Four upright posts hang below the side rails of a two-seat electric aircraft. They carry the seats and, at their feet, the battery pack. Heights are measured down from the rail's axis.
- Top: meets a level 32 mm round rail that runs fore and aft.
- 92 mm down: the axis of a cross bearer, 30 mm wide and 40 mm high, arrives from inboard.
- 230 mm down: two 20 mm rods meet the post. One runs level toward the cabin's middle; the other climbs away from it at 25°.
- 246 mm down: a threaded end fitting seats against the foot. It will be made to suit the post.
- The neighbours are 6061 aluminium, and the frame is welded and then aged.
- Hardest landing: 2.8 kN down and 400 N·m of bending from the bearer, with 0.9 kN of pull at the foot.
- 40 a year.

Bending from the bearer rules this post; the pull is minor. It is 6061 tube, so that it welds to its neighbours and ages with them. Aged welds yield at about 170 MPa.

The outside is 32 mm, just wider than the 30 mm bearer, whose end can then be notched to wrap round it. That leaves the wall to find. With 4 mm the section modulus is 2200 mm³, and 400 N·m gives 182 MPa, which yields. With 5 mm it is 2500 mm³ and 160 MPa, so the wall is 5 mm. The 3.7 kN that hangs on the post adds 9 MPa over 424 mm², which leaves almost no margin.

The tube is sawn to length. The top is notched with a 32 mm hole saw to sit on the rail. It is first sawn 12 mm short of the rail's axis, so that the notch ends in blunt lands and not in feather edges that would burn away under the torch. The foot is cut square for the end fitting. The rods are notched to the post, so it needs no holes.

The model, in build123d:

```python
"""Cradle post. It lies along x, which runs down from the rail's axis."""

import math
from bisect import bisect
from functools import cache
from typing import NamedTuple
from build123d import *

MAIN, MEDIUM, LIGHT, STAY, RIB, BRACE = (40, 3), (40, 2.5), (40, 2), (32, 2), (32, 1.5), (25, 2)
CORNER_POST, CRADLE_POST, ROD, END_ROD, LACE = (32, 3), (32, 5), (20, 2), (20, 1.5), (16, 1.5)
PIPE, GUARD = (33.7, 3.2), (35, 1.5)  # legs and fan beam; rotor guards
BEARER = (30, 2)
POST = (40, 2)
SEAT_BEARER, SEAT_BEARER_H = (30, 4), 40
HEEL_BAR_X, HEEL_BAR_H = (-570, -795), 40  # they carry the footwell from side to side
TUBE_BEND = 110  # centre-line radius of every bend in the frame
LIFT_X, LIFT_Y, HOOP_Z = 1660, 745, 710  # centre of a rotor hoop
HOOP_A, HOOP_B = 810, 230  # its half length and half height
HOOP_KNEE, HOOP_SHOULDER = 350, 150
BULKHEAD_X, END_X, RIB_X = 857, 2463, 1520
RAIL_Y = 605
UPPER_Z, LOWER_Z, SILL_Z, BELLY_Z = 805, 615, 570, 320
SIDE_RUN, SIDE_NODES = 215, (320, 520)  # run of a side diagonal, and its feet on the lower rail
CRADLE_X, BELLY_STAY_X, BELLY_RAIL_Z = 275, 770, BELLY_Z + 20
KEEL = [(BULKHEAD_X, BELLY_Z), (1400, 335), (END_X, 520)]
TAIL_Z = 865
ROOF_X, ROOF_Z, ROOF_Y = 150, 1358, 38
ROLL_Z, ROLL_TOP_Y, ROLL_FOOT_Y = 1310, 410, 690
SPINE = [(-END_X, HOOP_Z), (-END_X, 850), (-1440, 1200), (-1000, 1268), (ROOF_X, ROOF_Z), (BULKHEAD_X, ROLL_Z)]
PYLON_FOOT_Y, NOSE_STAY_Z, ROOF_TUBE_Z = 185, 1200, 1045
NOSE_STAY_X, TAIL_BRACE_X, TAIL_STAY_Y = 2340, (1590, 2370), 315
LACE_Y = (55, 350, 395, 690)  # nodes of the end trusses
FLOOR_Z = 498
PLUG_FLANGE = 4
BEARER_SLEEVE, POST_SLEEVE, GUARD_SLEEVE = (14, 2), (10, 1.5), (12, 2)  # keep bolts from crushing the tubes
SHIELD_SCREW_Y = (210, 370)
FAN_Y = 735
FAN_Z = 1390
HOLDER_R = 55
SOCKET_BOLT_R = 105
HINGE_Y, HINGE_Z, LUG_T, STRUT_T = LIFT_Y + 50, 695, 6, 8
GUARD_X = HOOP_A - LUG_T / 2 - STRUT_T - GUARD[0] / 2
GUARD_BOW, GUARD_BEND = [(GUARD_X, -18), (GUARD_X, 240), (650, 540), (370, 745)], 350
STRUT_REACH = 100
ARCH_SCREWS = (-675, -450, 450, 675)
RIVET_NUT_HOLE = 7
ROLL_FAIRING_SCREWS = (110, 290, 470)
LEG_X, LEG_Y, LEG_FOOT, LEG_TOP = 902, 545, 95, 835
CARRIER_BOLT_Z = 195  # keeps the wheels straight
FLOOR_T = 1.5
SEAT_Y = 290
SEAT_W = 490
SEAT_FOOT = 40
HANDLE_X = 220
CANISTER_BOLTS = [(y, z) for z in (1000, 1190) for y in (-10, 10)]
CLEAR = {3: 3.4, 4: 4.5, 5: 5.5, 6: 6.6, 8: 9}  # ISO 273 clearance holes
UP = (0, 0, 1)
AFT = (1, 0, 0)
RIGHT = (0, 1, 0)


def polar(r, angle):
    return r * math.cos(math.radians(angle)), r * math.sin(math.radians(angle))


class Tube(NamedTuple):
    stock: tuple  # outside, wall
    runs: list  # for each copy, the corners of its centre line
    start: tuple = ()  # the tubes that its first end is notched and welded to
    end: tuple = ()
    square: bool = False
    radius: float = TUBE_BEND
    depth: float = 0  # of a box section that is deeper than wide
    ease: float = 0.2  # where it lands on a bend, its notch is cut this much deeper


def between(a, b, **at):
    """The point of the line from a to b that has the given x, y or z."""
    ((axis, value),) = at.items()
    k = "xyz".index(axis)
    return tuple(p + (q - p) * (value - a[k]) / (b[k] - a[k]) for p, q in zip(a, b))


def spread(signs, *points):
    """A centre line, mirrored into each of the quarters that the signs of x and y name."""
    return [[(sx * x, sy * y, z) for x, y, z in points] for sx, sy in signs]


def centred(points):
    return [(x, 0, z) for x, z in points]


def across(x, y, z):
    return (x, -y, z), (x, y, z)


def hoop_half(up):
    quarter = [(HOOP_KNEE, HOOP_B), (HOOP_A, HOOP_SHOULDER), (HOOP_A, 0)]
    return [(LIFT_X + a, LIFT_Y, HOOP_Z + up * b) for a, b in [(-a, b) for a, b in quarter[::-1]] + quarter]


def on_hoop(x):
    return between(*hoop_half(1)[3:5], x=x)


def on_spine(x):
    k = bisect([p[0] for p in SPINE], x)
    return between(*centred(SPINE[k - 1:k + 1]), x=x)


def under_roof(s, x):
    """On a roof tube, with z hanging down."""
    (run,) = spread([(1, s)], *(ROOF_TUBE[:2] if x < ROOF_X else ROOF_TUBE[1:]))
    along = Vector(run[1]) - run[0]
    return Plane(between(*run, x=x), along, along.cross(along.cross(Vector(UP))))


CORNERS = [(-1, -1), (-1, 1), (1, -1), (1, 1)]  # front left, front right, rear left, rear right
ENDS, SIDES = [(-1, 1), (1, 1)], [(1, -1), (1, 1)]
HANDS = (("left", -1), ("right", 1))
KEEL_NODE = between(*centred(KEEL[1:]), x=RIB_X)
PYLON = (on_spine(-BULKHEAD_X), (-BULKHEAD_X, PYLON_FOOT_Y, UPPER_Z))
NOSE_STAY = ((-NOSE_STAY_X, *on_hoop(NOSE_STAY_X)[1:]), between(*PYLON, z=NOSE_STAY_Z))
TAIL_STAY = ((BULKHEAD_X, TAIL_STAY_Y, ROLL_Z), (END_X, 0, TAIL_Z))
TAIL_BRACE = (between(*TAIL_STAY, x=TAIL_BRACE_X[0]), on_hoop(TAIL_BRACE_X[1]))
ROOF_TUBE = (between(*PYLON, z=ROOF_TUBE_Z), (ROOF_X, ROOF_Y, ROOF_Z - 8), (BULKHEAD_X, ROLL_TOP_Y - 25, ROLL_Z - 8))
NOSE_NODE, TAIL_NODE = between(*NOSE_STAY, x=-RIB_X), between(*TAIL_STAY, x=RIB_X)
HOOP, UPPER_CROSS = ("Upper hoop half", "Lower hoop half"), ("Upper cross tube",)
END_RODS = ("End rod left", "End rod right", "Nose rod left", "Nose rod right")
TAIL_STAYS = ("Tail stay left", "Tail stay right")
TUBES = {
    "Upper hoop half": Tube(LIGHT, [spread([(sx, sy)], *hoop_half(1))[0][::sx * sy] for sx, sy in CORNERS]),
    "Lower hoop half": Tube(MEDIUM, spread(CORNERS, *hoop_half(-1))),
    "Upper cross tube": Tube(MEDIUM, spread([(-1, 1), (1, -1)], *across(BULKHEAD_X, LIFT_Y, UPPER_Z)), HOOP, HOOP, ease=0.6),
    "Bottom cross tube": Tube(LIGHT, spread(ENDS, *across(BULKHEAD_X, RAIL_Y + 22, BELLY_Z))),
    "Corner post": Tube(CORNER_POST, spread(CORNERS, (BULKHEAD_X, RAIL_Y, BELLY_Z), (BULKHEAD_X, RAIL_Y, UPPER_Z)),
                        ("Bottom cross tube",), ("Upper cross tube", "Upper rail")),
    "Upper rail": Tube(STAY, spread(SIDES, (-BULKHEAD_X, RAIL_Y, UPPER_Z), (BULKHEAD_X, RAIL_Y, UPPER_Z)), UPPER_CROSS, UPPER_CROSS),
    "Lower rail": Tube(STAY, spread(SIDES, (-BULKHEAD_X, RAIL_Y, SILL_Z), (BULKHEAD_X, RAIL_Y, SILL_Z)), ("Corner post",), ("Corner post",)),
    "Side diagonal": Tube(BRACE, [run for x, way in zip(SIDE_NODES, (-1, 1))
                                  for run in spread(CORNERS, (x, RAIL_Y, SILL_Z), (x + way * SIDE_RUN, RAIL_Y, UPPER_Z))],
                          ("Lower rail",), ("Upper rail",)),
    "Cradle post": Tube(CRADLE_POST, spread(CORNERS, (CRADLE_X, RAIL_Y, SILL_Z), (CRADLE_X, RAIL_Y, BELLY_Z + PLUG_FLANGE)), ("Lower rail",)),
    "Belly stay": Tube(ROD, spread(CORNERS, (CRADLE_X, RAIL_Y, BELLY_RAIL_Z), (BELLY_STAY_X, RAIL_Y, SILL_Z)), ("Cradle post",), ("Lower rail",)),
    "Belly rail": Tube(ROD, spread(SIDES, (-CRADLE_X, RAIL_Y, BELLY_RAIL_Z), (CRADLE_X, RAIL_Y, BELLY_RAIL_Z)), ("Cradle post",), ("Cradle post",)),
    "Seat bearer": Tube(SEAT_BEARER, spread(ENDS, *across(CRADLE_X, RAIL_Y, FLOOR_Z - SEAT_BEARER_H / 2)),
                        ("Cradle post",), ("Cradle post",), square=True, depth=SEAT_BEARER_H),
    "Nose keel": Tube(LIGHT, spread([(-1, 1)], *centred(KEEL + [(END_X, HOOP_Z)])), ("Bottom cross tube",)),
    "Tail keel": Tube(LIGHT, [centred(KEEL + [(END_X, TAIL_Z + 28)])], ("Bottom cross tube",)),
    "Spine": Tube(LIGHT, [centred(SPINE)], (), ("Roll hoop",)),
    "Roll hoop": Tube(MAIN, [[(BULKHEAD_X, -ROLL_FOOT_Y, UPPER_Z), *across(BULKHEAD_X, ROLL_TOP_Y, ROLL_Z), (BULKHEAD_X, ROLL_FOOT_Y, UPPER_Z)]],
                      UPPER_CROSS, UPPER_CROSS),
    "Centre post": Tube(POST, [[(BULKHEAD_X, 0, UPPER_Z), (BULKHEAD_X, 0, ROLL_Z)]], UPPER_CROSS, ("Roll hoop", "Spine"), square=True),
    "Nose mast": Tube(LACE, [[(-RIB_X, *KEEL_NODE[1:]), on_spine(-RIB_X)]], ("Nose keel",), ("Spine",)),
    "Tail mast": Tube(LACE, [[KEEL_NODE, (RIB_X, 0, TAIL_NODE[2])]], ("Tail keel",), ("Tail tie",)),
    "Tail tie": Tube(STAY, [across(*TAIL_NODE)], TAIL_STAYS[:1], TAIL_STAYS[1:]),
    "End lace": Tube(LACE, [run for low, high in (LACE_Y[:2], LACE_Y[:1:-1])
                            for run in spread(CORNERS, (END_X, low, LOWER_Z), (END_X, high, UPPER_Z))], END_RODS, END_RODS),
}
for hand, s in HANDS:  # tubes whose notches make them handed
    one, diagonal = [(1, s)], [(1, s), (-1, -s)]
    TUBES |= {
        f"Hoop stub {hand}": Tube(STAY, spread(diagonal, (BULKHEAD_X, RAIL_Y, LOWER_Z), (BULKHEAD_X, LIFT_Y, LOWER_Z)), ("Corner post",), HOOP, ease=0.35),
        f"Lower rib {hand}": Tube(RIB, spread(diagonal, KEEL_NODE, (RIB_X, LIFT_Y, HOOP_Z - HOOP_B)), ("Nose keel", "Tail keel"), HOOP),
        f"End rod {hand}": Tube(END_ROD, spread(diagonal, (END_X, 0, LOWER_Z), (END_X, LIFT_Y, LOWER_Z))
                                + spread([(1, -s)], (END_X, 0, UPPER_Z), (END_X, LIFT_Y, UPPER_Z)), ("Nose keel", "Tail keel"), HOOP),
        f"Nose rod {hand}": Tube(END_ROD, spread(one, (-END_X, 0, UPPER_Z), (-END_X, LIFT_Y, UPPER_Z)), ("Spine",), HOOP),
        f"Pylon leg {hand}": Tube(STAY, spread(one, *PYLON), ("Spine", "Pylon leg left") if s > 0 else ("Spine",), UPPER_CROSS),
        f"Nose stay {hand}": Tube(RIB, spread(one, *NOSE_STAY), HOOP, (f"Pylon leg {hand}",)),
        f"Inner nose rib {hand}": Tube(RIB, spread(one, on_spine(-RIB_X), NOSE_NODE), ("Spine",), (f"Nose stay {hand}",)),
        f"Outer nose rib {hand}": Tube(RIB, spread(one, NOSE_NODE, (-RIB_X, LIFT_Y, HOOP_Z + HOOP_B)), (f"Nose stay {hand}",), HOOP),
        f"Roof tube {hand}": Tube(RIB, spread(one, *ROOF_TUBE), (f"Pylon leg {hand}",), ("Roll hoop",), ease=1.5),
        f"Tail stay {hand}": Tube(STAY, spread(one, *TAIL_STAY), ("Roll hoop",), ("Tail keel", "Tail stay left") if s > 0 else ("Tail keel",)),
        f"Tail rib {hand}": Tube(RIB, spread(one, TAIL_NODE, (RIB_X, LIFT_Y, HOOP_Z + HOOP_B)), (f"Tail stay {hand}",), HOOP),
        f"Tail brace {hand}": Tube(STAY, spread(one, *TAIL_BRACE), (f"Tail stay {hand}",), HOOP),
    }
TUBES |= {  # tubes without notches
    "Heel bar": Tube(BEARER, [across(x, RAIL_Y - STAY[0] / 2 - 2 * FLOOR_T, FLOOR_Z + FLOOR_T + HEEL_BAR_H / 2) for x in HEEL_BAR_X],
                     square=True, depth=HEEL_BAR_H),
    "Guard": Tube(GUARD, spread(CORNERS, *[(LIFT_X + a, HINGE_Y + b, HINGE_Z) for a, b in GUARD_BOW + [(-a, b) for a, b in GUARD_BOW[::-1]]]),
                  radius=GUARD_BEND),
    "Leg": Tube(PIPE, spread(CORNERS, (LEG_X, LEG_Y, LEG_FOOT), (LEG_X, LEG_Y, LEG_TOP))),
    "Battery bearer": Tube(BEARER, spread(ENDS, *across(CRADLE_X, RAIL_Y + 18, BELLY_Z - BEARER[0] / 2)), square=True),
    "Fan beam": Tube(PIPE, [across(BULKHEAD_X, FAN_Y - HOLDER_R - 2, FAN_Z)]),
}
SEAT_FOOT_Y = [s * SEAT_Y + t * (SEAT_W / 2 + SEAT_FOOT - 13) for s in (-1, 1) for t in (-1, 1)]
TUBE_HOLES = {  # in the first copy: centre, direction, diameter
    "Upper cross tube": [((-BULKHEAD_X, s * y, UPPER_Z), AFT, CLEAR[6]) for s in (-1, 1) for y in SHIELD_SCREW_Y],
    "Bottom cross tube": [((-BULKHEAD_X, s * y, BELLY_Z), AFT, CLEAR[6]) for s in (-1, 1) for y in SHIELD_SCREW_Y],
    "Seat bearer": [((-CRADLE_X, y, FLOOR_Z - SEAT_BEARER_H / 2), UP, BEARER_SLEEVE[0]) for y in SEAT_FOOT_Y],
    "Roof tube right": [(under_roof(1, HANDLE_X).origin, under_roof(1, HANDLE_X).y_dir, CLEAR[6])],
    "Centre post": [((BULKHEAD_X, y, z), AFT, POST_SLEEVE[0]) for y, z in CANISTER_BOLTS],
    "Guard": [((-LIFT_X + s * GUARD_X, -HINGE_Y - out, HINGE_Z), AFT, GUARD_SLEEVE[0]) for s in (-1, 1) for out in (0, STRUT_REACH)],
    "Leg": [((-LEG_X, -LEG_Y, z), RIGHT, CLEAR[8]) for z in (BELLY_Z, UPPER_Z)] + [((-LEG_X, -LEG_Y, CARRIER_BOLT_Z), AFT, CLEAR[8])],
    "Battery bearer": [((-CRADLE_X, s * RAIL_Y, BELLY_Z - BEARER[0] / 2), UP, BEARER_SLEEVE[0]) for s in (-1, 1)],
    "Fan beam": [((BULKHEAD_X, s * (FAN_Y - SOCKET_BOLT_R), FAN_Z), AFT, CLEAR[8]) for s in (-1, 1)],
}


@cache
def centre_line(name, k=0):
    points = TUBES[name].runs[k]
    with BuildLine(mode=Mode.PRIVATE) as line:
        FilletPolyline(*points, radius=TUBES[name].radius) if len(points) > 2 else Line(*points)
    return line.wire()


@cache
def notches(name, k, end):
    """What the first (0) or last (-1) end of a copy is notched to: (host copy, point on its axis, its direction, hole saw)."""
    tube, found = TUBES[name], []
    node, inner = map(Vector, tube.runs[k][:-3:-1] if end else tube.runs[k][:2])
    for host in tube.end if end else tube.start:
        for n in range(len(TUBES[host].runs)):
            edge = min(centre_line(host, n).edges(), key=lambda e: e.distance_to(node))
            if edge.distance_to(node) < TUBES[host].stock[0] / 2:
                foot = edge.closest_points(node)[0]
                ease = (inner - node).normalized() * tube.ease * (edge.geom_type == GeomType.CIRCLE)
                found.append((f"{host}-{n + 1}", (node if (foot - node).length < 1 else foot) + ease, edge.tangent_at(foot), TUBES[host].stock[0]))
    return found


@cache
def tube_plane(name, k=0):
    """A copy's own axes: x along its first run, z toward its first bend, or else along its first notch."""
    a, b, *rest = map(Vector, TUBES[name].runs[k])
    along = (b - a).normalized()
    cuts = notches(name, k, 0)
    toward = Vector(0, 0, 1) if abs(along.Z) < 0.9 else Vector(1, 0, 0)
    if rest:
        toward = rest[0] - b
    elif cuts:
        toward = cuts[0][2] * math.copysign(1, cuts[0][2].dot(along))
    return Plane(a, along, toward - along * toward.dot(along))


def set_back(name, end):
    """How far short of its node an end is sawn: where its bore leaves the host, so that the notch has no feather edge."""
    tube, cuts = TUBES[name], notches(name, 0, end)
    if not cuts:
        return 0
    node, inner = map(Vector, tube.runs[0][:-3:-1] if end else tube.runs[0][:2])
    _, foot, axis, saw = cuts[0]
    flat = lambda v: v - axis * v.dot(axis)
    mouth, bore = Plane(node, z_dir=inner - node), tube.stock[0] / 2 - tube.stock[1]
    way, exits = flat(mouth.z_dir), []
    for angle in range(0, 360, 5):
        p = flat(mouth.from_local_coords((*polar(bore, angle), 0)) - foot)
        root = p.dot(way) ** 2 - way.dot(way) * (p.dot(p) - saw ** 2 / 4)
        exits.append((math.sqrt(max(root, 0)) - p.dot(way)) / way.dot(way))
    return round(min(exits))


@cache
def sawn_points(name):
    """The corners of a tube's centre line as it is sawn, in its own axes."""
    points = [tube_plane(name).to_local_coords(Vector(p)) for p in TUBES[name].runs[0]]
    first = points[0] + (points[1] - points[0]).normalized() * set_back(name, 0)
    last = points[-1] + (points[-2] - points[-1]).normalized() * set_back(name, -1)
    return [first, *points[1:-1], last]


def tube_cuts(name):
    """Notches and bolt holes in a tube's own axes: (centre, direction, diameter, length)."""
    plane, d = tube_plane(name), TUBES[name].stock[0]
    cuts = [(foot, axis, saw, 6 * d) for end in (0, -1) for _, foot, axis, saw in notches(name, 0, end)]
    cuts += [(Vector(at), Vector(axis), hole, max(d, TUBES[name].depth) + 4) for at, axis, hole in TUBE_HOLES.get(name, [])]
    return [(plane.to_local_coords(at), plane.to_local_coords(plane.origin + axis), saw, length) for at, axis, saw, length in cuts]


@cache
def arch_line():
    """The axis of the hoop's tube, from its crown to its end."""
    with BuildLine(mode=Mode.PRIVATE) as line:
        FilletPolyline((0, HOOP_B), *[(x - LIFT_X, z - HOOP_Z) for x, _, z in hoop_half(1)[3:]], radius=TUBE_BEND)
    return line.wire()


def arch_plane(run):
    """Across the hoop's tube, so far from its crown: x points away from the rotor and y outboard, along the fairing's z."""
    side, u = math.copysign(1, run), abs(run) / arch_line().length
    at, along = arch_line() @ u, arch_line() % u
    return Plane((side * at.X, at.Y), (-side * along.Y, along.X, 0), (along.X, side * along.Y, 0))


def arch_seats(sx, sy):
    """Where the rivet nuts sit on the outboard side of a hoop."""
    return [Plane((sx * LIFT_X + at.X, sy * (LIFT_Y + MAIN[0] / 2), HOOP_Z + at.Y), z_dir=(0, sy, 0)) for at in (arch_plane(run).origin for run in ARCH_SCREWS)]


def roll_leg_plane(side, run=0):
    """On the outside of a leg of the roll hoop, so far from its foot: x runs up the leg, and z points outboard."""
    foot, along = Vector(BULKHEAD_X, side * ROLL_FOOT_Y, UPPER_Z), Vector(0, side * (ROLL_TOP_Y - ROLL_FOOT_Y), ROLL_Z - UPPER_Z).normalized()
    return Plane(foot + along * run, along, along.cross(Vector(side, 0, 0))).offset(MAIN[0] / 2)


def roll_seats(side):
    return [roll_leg_plane(side, run) for run in ROLL_FAIRING_SCREWS]


TUBE_HOLES |= {name: [(seat.offset(10).origin, -seat.z_dir, RIVET_NUT_HOLE) for seat in seats]  # through the near wall only
               for name, seats in (("Upper hoop half", arch_seats(*CORNERS[0])), ("Roll hoop", roll_seats(-1) + roll_seats(1)))}
name = "Cradle post"

tube, points = TUBES[name], sawn_points(name)
d, wall = tube.stock
cuts = tube_cuts(name)
with BuildPart() as part:
    with BuildSketch(Plane.YZ.offset(points[0].X)):
        for size, mode in ((d, Mode.ADD), (d - 2 * wall, Mode.SUBTRACT)):
            Rectangle(size, size + max(0, tube.depth - d), mode=mode) if tube.square else Circle(size / 2, mode=mode)
    if len(points) > 2:
        with BuildLine():
            FilletPolyline(*points, radius=tube.radius)
        sweep()
    else:
        extrude(amount=points[1].X - points[0].X)
    for at, axis, saw, length in cuts:
        with Locations(Plane(at, z_dir=axis)):
            Cylinder(saw / 2, length, mode=Mode.SUBTRACT)

result = part.part
```
